This plate joins a robot arm to the column of its cart. The datum is the centre of its upper face. On that face stands the arm's aluminium foot, 226 mm across and 18 mm thick, held by four M12 bolts at (±65, ±78) and located by two 8 mm dowels at (±102, 0). Below, centred, is a steel tube of 127 × 6 mm whose end is cut at 30°, so that the plate leans. The bolts can be reached only from above. Arm and tool weigh about 550 N and can put a moment of 400 N m into the plate, and the arm must return to the same place when it is refitted. The cart is used indoors; 50 plates a year.

Nobody can hold a nut below, so the plate itself must carry the threads. That sets the thickness: 20 mm of S235 lets an M12 × 35 bolt, after 18 mm of foot, engage 17 mm without coming out underneath. Mild steel also welds to the tube.

The bolts lie outside the tube, so the plate bends between them. The worst moment acts about a diagonal and is taken by the two other bolts, 200 mm apart: 400 / 0.2 = 2 kN each. The tube's edge is about 33 mm away, which makes 66 N m; on a 60 mm width of 20 mm plate that is 17 MPa.

The outline is a plain 236 mm disc, 5 mm larger in radius than the foot, cut by laser. The threads and dowel holes follow in a jig. The dowel holes are 0.02 mm under size, so the pins stay in the plate when the arm is lifted off and put it back in the same place.

CAD program (CadQuery, mm):

```python
"""Arm plate. z = 0 is its lower face; the datum, the centre of its upper face, is at z = 20."""

import cadquery as cq

TIGHT = 0.02  # interference of a press fit

BASE_BOLTS = [(-65, -78), (-65, 78), (65, -78), (65, 78)]
BASE_DOWELS = [(102, 0), (-102, 0)]
ARM_PLATE_D = 236
ARM_PLATE_THICK = 20


def make_arm_plate():
    return (
        cq.Workplane("XY")
        .circle(ARM_PLATE_D / 2)
        .extrude(ARM_PLATE_THICK)
        .faces(">Z")
        .workplane(origin=(0, 0, ARM_PLATE_THICK))
        .pushPoints(BASE_BOLTS)
        .hole(12)
        .pushPoints(BASE_DOWELS)
        .hole(8 - TIGHT)
    )


result = make_arm_plate()
```
